Job: close the open side of an electronics box on a rehabilitation robot, beside the patient's arm rest. The box's rim stands upright, 154 mm long and 97 mm high, with 6 mm corner radii. M3 threaded inserts sit in its corners on a rectangle of 142 × 85 mm.

Two motor driver boards lie behind the opening, parallel to it. They are cooled by air alone, which enters through slots in the box's bottom and has to leave through your part. Fingers must not get in. An arm rest bracket passes 7 mm outside the rim, and that gap must also hold any screw heads. One of the bracket's own heads stands 2.75 mm into it, 25 mm below the rim's top and 44 mm from its front end. The bracket also covers the upper front insert, and has an 8 mm hole in line with it for a key. There is no load but a careless hand. The part comes off for service and is wiped daily. Boxes stand on both sides of the robot, so plan for 10 a year.

Warm air must get out and fingers must stay out, within 7 mm of depth. A flat plate 3 mm thick does it: with the 1.65 mm heads of M3 button screws it takes 4.65 mm. Under the bracket's screw head, where 4.25 mm is free, the lid has no screw, only plate and the upper end of a slot, and 1.25 mm remains.

The plate follows the rim, 154 × 97 mm with 6 mm corners, and has four 3.4 mm holes over the inserts. The screw behind the bracket, with its 5.7 mm head, comes out through the bracket's 8 mm hole.

Twelve upright slots, 50 mm tall and 3 mm wide, stand 10 mm apart across the boards. Together they open about 1,780 mm². Upright slots follow the rising air, 3 mm is too narrow for a finger, and the 7 mm bars between them keep the plate stiff against a hand.

Everything is symmetrical about both middle lines, so one lid fits either side. It is sintered in PA12, which needs no tool for ten pieces.

The part in build123d (millimetres):

```python
"""Case lid. x runs up the box, y along it; the face on the rim lies on z = 0."""

from build123d import *

CLEAR = {3: 3.4, 4: 4.5, 5: 5.5, 6: 6.6, 8: 9, 10: 11}
CASE_BOTTOM = -62
CASE_TOP = 35
CASE_WALL = 3
CASE_R = 6
CASE_FRONT = -104
CASE_REAR = 50
CASE_L, CASE_H, CASE_VENTS = CASE_REAR - CASE_FRONT, CASE_TOP - CASE_BOTTOM, 12
LID_BOLTS = (CASE_L - 2 * CASE_R, CASE_H - 2 * CASE_R)

with BuildPart() as lid:
    with BuildSketch():
        RectangleRounded(CASE_H, CASE_L, CASE_R)
        with GridLocations(*LID_BOLTS[::-1], 2, 2):
            Circle(CLEAR[3] / 2, mode=Mode.SUBTRACT)
        with GridLocations(0, 10, 1, CASE_VENTS):
            SlotOverall(50, 3, mode=Mode.SUBTRACT)  # vents
    extrude(amount=CASE_WALL)

result = lid.part
```
